Design a holder for a small radar sensor that looks sideways out of a robot's column, through a plastic cover.

- Datum: midway between two M4 threads, 40 apart one above the other, in a flat vertical aluminium tray.
- Side cover: inner face 35.5 outboard of the datum, parallel to the line of the threads and square to the tray.
- Rear cover: inner face 35 off the tray.
- Sensor: 36 × 24 × 10, 10 g, with M4 lugs 48 apart along its length, which runs parallel to the line of threads. It must face the side cover squarely and stay clear of it.
- Screws go in from the rear and from the side, before the covers are on.
- Load: its own weight and the shake of a slow drive.
- 48 a year, used on both sides of the column.

Two faces at a right angle are all that is needed, so this is an angle of 2 mm 5052, laser cut and folded once with a 2 mm inner radius. The alloy takes that bend without cracking.

The foot is 30 deep, with two 4.5 holes 10 from its toe. That puts the sensor's seat 20 outboard of the threads, and the sensor's face 5.5 short of the cover. The upstand is 32 high and leaves 3 to the rear cover.

The sensor's middle is 17 above the tray. Its lower edge is then 5 up, just clear of the outer bend, which ends at 4. Two self-clinching M4 nuts in 5.4 holes take its screws, because 2 mm sheet is too thin for a good thread. A length of 68 leaves 10 beyond each nut. The part is symmetric about its middle, so one piece serves both sides.

The part in CadQuery (millimetres):

```python
"""Sensor bracket.

x runs outboard from the toe of the foot, y along the line of the threads, and z off the tray's face; the brief's datum lies at x = 10."""

import cadquery as cq

SHEET = 2  # thickness of the aluminium sheet
UNITS = {  # case between its two lugs, and where it stands on its plate
    "Presence sensor": ((36, 24, 10), [(0, 1090)])}
LUG_OUT = 6
RADAR_BRACKET = (30, 32, 68)
CLINCH_HOLE = 5.4  # for the self-clinching M4 nuts in the 2 mm sheets


def pm(v):
    return -v, v


RADAR_FOOT_HOLES, RADAR_HIGH = [(10, y) for y in pm(20)], 17  # from the toe of the bracket; the sensor's middle over the tray
BEND = 2  # inside radius
RADAR_BRACKET_HOLES = [(y, RADAR_HIGH) for y in pm(UNITS["Presence sensor"][0][0] / 2 + LUG_OUT)]


def sensor_bracket():
    """Holds the radar, the presence sensor in UNITS, which looks sideways through the side cover."""
    foot, height, width = RADAR_BRACKET
    outer = BEND + SHEET
    body = (
        cq.Workplane("XZ")
        .moveTo(0, 0)
        .lineTo(foot - outer, 0)
        .tangentArcPoint((foot, outer), relative=False)
        .lineTo(foot, height)
        .lineTo(foot - SHEET, height)
        .lineTo(foot - SHEET, outer)
        .tangentArcPoint((foot - outer, SHEET), relative=False)
        .lineTo(0, SHEET)
        .close()
        .extrude(width / 2, both=True)
        .edges("(|Z and <X) or (|X and >Z)")
        .fillet(3)
    )
    foot_holes = cq.Workplane("XY").pushPoints(RADAR_FOOT_HOLES).circle(4.5 / 2).extrude(SHEET)
    clinch_holes = (
        cq.Workplane("YZ", origin=(foot - SHEET, 0, 0))
        .pushPoints(RADAR_BRACKET_HOLES)
        .circle(CLINCH_HOLE / 2)
        .extrude(SHEET)
    )
    return body.cut(foot_holes).cut(clinch_holes)


result = sensor_bracket()
```
